This part bolts a servo motor to its machine and carries the front bearing. Measure from the machine's face, positive to the rear.

- Machine: 110 mm register, 5 deep; 130 square face; four M8 on a 145 circle, with heads at the rear. Nothing else may stand above the face outside the register.
- Shaft seal 25 × 40 × 7, from −3 to 4.
- Bearing 25 × 52 × 15, from 7 to 22, with a 25 mm shaft circlip, 1.2 thick, before it and a 52 mm bore circlip behind it.
- Stator housing: end face at 14, bore 118, O-ring 115 × 1.5, four M5 threads on a 136 circle, the first 31° above horizontal on the right as seen from the rear, then every 90°.
- Winding heads start at 28.

The bearing brings 943 N radially and up to 435 N axially; the housing brings 18 N m. Wood dust and splashes reach the front. We need 3,000 a year.

Bearing seat, register and housing spigot must share one axis, so they belong in one piece. At 3,000 a year a gravity die pays, and A356 casts well in it. The sides have 1.3° of draft and the faces 1 mm of stock for turning.

A solid block would be heavy, so the plate is dished from both sides to a 4.5 mm web. Eight ribs behind it and four in front brace the bearing hub against the 943 N.

The register is turned to 109.98 and the rear spigot to 117.96 × 5, with an O-ring groove. The bearing bore is 52.03, which leaves room for retaining compound, and has a circlip groove behind the bearing. A recess 45 mm wide before the bearing clears the shaft's circlip.

The M5 heads are 5 mm high and sit in 5.5 mm counterbores, below the machine's face. The M8 holes are 9 mm.

The part in CadQuery (millimetres):

```python
"""Front flange."""

from math import radians, tan
import cadquery as cq


def lean(depth, angle):
    """How far a drafted wall leans over its depth."""
    return depth * tan(radians(angle))


FRAME = 130  # servo flange 130 square: 110 h7 pilot, four 9 holes on a 145 circle
FLANGE_T, FLANGE_CORNER = 14, 10
FLANGE_DRAFT = 1.3
PILOT_D, PILOT_H, PILOT_BORE = 109.98, 5, 100
MOUNT_PCD, MOUNT_D, MOUNT_MOUTH = 145, 9, 11.5
DISH_FLOOR, NOSE_D, NOSE_H = 0.5, 62, 4
DISH_RIB_W, DISH_RIB_TOP, DISH_RIB_ROUND = 3.2, -3, 1.2
TIE_PCD, TIE_ANGLE = 136, 31
CLEAR = {3: 3.4, 4: 4.5, 5: 5.5}
TIE_SINK_D = 10
TIE_SINK = 5.5
STOCK = 1
CORE_DRAFT = 4
WEB = 4.5
SPIGOT_D = 117.96
SPIGOT_L = 5
SPIGOT_BORE = 109
ORING_GROOVE_D = 115.6
ORING_GROOVE_W = 2
ORING_AT = 2.3
FRONT_BEARING = (25, 52, 15)
AT_FRONT_BEARING = 7
SEAL_D = 40
SEAL_W = 7
AT_SEAL = -3
FRONT_HUB_END, FRONT_SEAT_PLAY = 27, 0.03
_seat, _ring = (FRONT_BEARING[1] + FRONT_SEAT_PLAY) / 2, AT_FRONT_BEARING + FRONT_BEARING[2]
FLANGE_CLIP_GROOVE = (27.5, _ring, _ring + 2.15)  # DIN 472-52: radius, from, to

web = DISH_FLOOR + WEB
spigot_end = FLANGE_T + SPIGOT_L
oring_z = FLANGE_T + ORING_AT
clip_r, clip_z0, clip_z1 = FLANGE_CLIP_GROOVE

# The turned section, as (radius, z)
section = [
    # Pilot
    (PILOT_BORE / 2, -PILOT_H),
    (PILOT_D / 2 - 0.5, -PILOT_H),
    (PILOT_D / 2, 0.5 - PILOT_H),
    (PILOT_D / 2, 0),
    (SPIGOT_D / 2, 0),
    # Spigot with its O-ring groove
    (SPIGOT_D / 2, oring_z - ORING_GROOVE_W / 2),
    (ORING_GROOVE_D / 2, oring_z - ORING_GROOVE_W / 2),
    (ORING_GROOVE_D / 2, oring_z + ORING_GROOVE_W / 2),
    (SPIGOT_D / 2, oring_z + ORING_GROOVE_W / 2),
    (SPIGOT_D / 2, spigot_end - 0.8),
    (SPIGOT_D / 2 - 0.5, spigot_end),
    (SPIGOT_BORE / 2 - lean(STOCK, CORE_DRAFT - 1), spigot_end),
    (SPIGOT_BORE / 2 - lean(spigot_end + STOCK - web, CORE_DRAFT - 1), web),
    # Hub
    (NOSE_D / 2 + 0.5, web),
    (NOSE_D / 2 - 0.5, FRONT_HUB_END),
    # Bearing seat with its clip groove
    (_seat + 0.6, FRONT_HUB_END),
    (_seat, FRONT_HUB_END - 1),
    (_seat, clip_z1),
    (clip_r, clip_z1),
    (clip_r, clip_z0),
    (_seat, clip_z0),
    (_seat, AT_FRONT_BEARING),
    (22.5, AT_FRONT_BEARING),
    (22.5, 5.5),
    (18, 5.5),
    # Seal bore
    (18, AT_SEAL + SEAL_W),
    (SEAL_D / 2, AT_SEAL + SEAL_W),
    (SEAL_D / 2, 1 - NOSE_H),
    (SEAL_D / 2 + 0.5, -NOSE_H),
    # Nose and dish
    (NOSE_D / 2, -NOSE_H),
    (NOSE_D / 2 + 0.4, DISH_FLOOR),
    (PILOT_BORE / 2 - 0.5, DISH_FLOOR),
]

# Rounds the inside corners that run about the axis on both sides of the web
core = (
    cq.Workplane("XZ")
    .polyline(section)
    .close()
    .revolve(360, (0, 0, 0), (0, 1, 0))
    .edges("%CIRCLE")
    .filter(lambda e: min(abs(e.Center().z - DISH_FLOOR), abs(e.Center().z - web)) < 0.01)
    .fillet(1.5)
)

dish_ribs = (
    cq.Workplane("XY", origin=(0, 0, DISH_FLOOR))
    .polarArray(40, 45, 360, 4)
    .rect(22, DISH_RIB_W + 0.6)
    .extrude(DISH_RIB_TOP - DISH_FLOOR, taper=5)
    .faces("<Z")
    .edges()
    .filter(lambda e: e.Length() > 10)
    .fillet(DISH_RIB_ROUND)
)

web_ribs = (
    cq.Workplane("XY", origin=(0, 0, web))
    .polarArray(42.5, 22.5, 360, 8)
    .rect(26, 4.4)
    .extrude(8, taper=CORE_DRAFT)
)

# The drafted square is FRAME wide one STOCK below the finished face
inset = lean(STOCK, FLANGE_DRAFT)
square = (
    cq.Sketch()
    .rect(FRAME - 2 * inset, FRAME - 2 * inset)
    .vertices()
    .fillet(FLANGE_CORNER - inset)
)
plate = (
    cq.Workplane("XY")
    .placeSketch(square)
    .extrude(FLANGE_T, taper=FLANGE_DRAFT)
    .cut(cq.Workplane("XY").circle(PILOT_D / 2 + 1).extrude(FLANGE_T))
)

# Holes are sunk from the servo side; y runs backwards on this plane
servo_side = cq.Workplane(cq.Plane(origin=(0, 0, 0), xDir=(1, 0, 0), normal=(0, 0, -1)))

result = (
    core.union(dish_ribs)
    .union(web_ribs)
    .union(plate)
    .copyWorkplane(servo_side)
    .polarArray(MOUNT_PCD / 2, 45, 360, 4)
    .cskHole(MOUNT_D, MOUNT_MOUTH, 90)
    .polarArray(TIE_PCD / 2, -TIE_ANGLE, 360, 4)
    .cboreHole(CLEAR[5], TIE_SINK_D, TIE_SINK)
)
```
